- This wall closes the rear of a motor box and carries a spindle with an overhung roll.
- Datum: base top, box centre line and the wall's outer face.
- Spindle: 10 mm, axis 103 mm up.
- Bearing housing: 44 mm across, against the inner face, with three M4 threads on a 35 mm circle, one straight above the axis.
- Two 6000 bearings, 26 mm outside, sit in the housing's open bore. The wall must retain their outer rings and miss the inner rings, 15 mm across.
- Side walls: returns 15 mm wide, 94 mm apart over their outer faces, against the inner face.
- Cover: underside 162.5 mm up, one M3 screw from above, 8 mm inside the outer face on the centre line.
- Loads: 30 N down, 96 mm outside the wall; up to 56 N upward at the cover screw.
- Volume: 3,000 a year.

The roll bends this wall with 30 × 97 = 2,900 N mm, so it gets 2 mm S235. A 2 mm sheet is 2.4 times as stiff as one of 1.5 mm.

The moment presses the housing's top edge on the wall and pulls its lower edge away. The two lower screws lie 31 mm from that top edge and take about 47 N each, which M4 carries easily. A 22 mm hole overlaps the 26 mm outer rings by 2 mm all round and misses the inner rings, so the wall itself is the bearings' retainer.

The top folds inward as a 16 mm lip with a clinched M3 nut for the cover. The lip also stiffens the upper edge. The wall is 90 mm wide, 2 mm inside the box at each side, and ends 0.5 mm above the base, so the side walls settle the box's height. It is laser-cut, drilled, folded once, and spot-welded to the returns.

The part in OpenSCAD (millimetres):

```openscad
// Spindle wall.

$fn = 96;

M4_CLEAR = 4.5;
CLINCH_M3 = 4.2;
BOX_L = 122;
BOX_H = 164;
AXIS_H = 103;
SHEET = 1.5;
HEM_GAP = 0.5;
END_W = 90;
END_T = 2;
END_R = 1.6;
LIP = 16;
SPINDLE_HOLE = 22;
SIDE_H = BOX_H - SHEET;
TOP_SCREW_X = 114;
HOUSING_PCD = 35;
THIRDS = [0, 120, 240];
eps = 0.01;

function polar(r, angle) = [r * cos(angle), r * sin(angle)];

HOUSING_SCREWS = [for (turn = THIRDS) polar(HOUSING_PCD / 2, 90 + turn)];

module profile() {
    steps = $fn / 4;
    bend = [-END_T - END_R, SIDE_H - END_T - END_R];
    polygon(concat(
        [[0, HEM_GAP]],
        [for (i = [0 : steps]) bend + polar(END_R + END_T, 90 * i / steps)],
        [[-LIP, SIDE_H], [-LIP, SIDE_H - END_T]],
        [for (i = [0 : steps]) bend + polar(END_R, 90 - 90 * i / steps)],
        [[-END_T, HEM_GAP]]
    ));
}

module hole(d, depth) {
    translate([0, 0, -depth - eps])
        cylinder(d = d, h = depth + 2 * eps);
}

module wall() {
    difference() {
        rotate([90, 0, 0])
            linear_extrude(height = END_W, center = true)
                profile();

        translate([TOP_SCREW_X - BOX_L, 0, SIDE_H])
            hole(CLINCH_M3, END_T);

        translate([0, 0, AXIS_H])
            rotate([90, 0, 90]) {
                hole(SPINDLE_HOLE, END_T);
                for (p = HOUSING_SCREWS)
                    translate(p)
                        hole(M4_CLEAR, END_T);
            }
    }
}

wall();
```
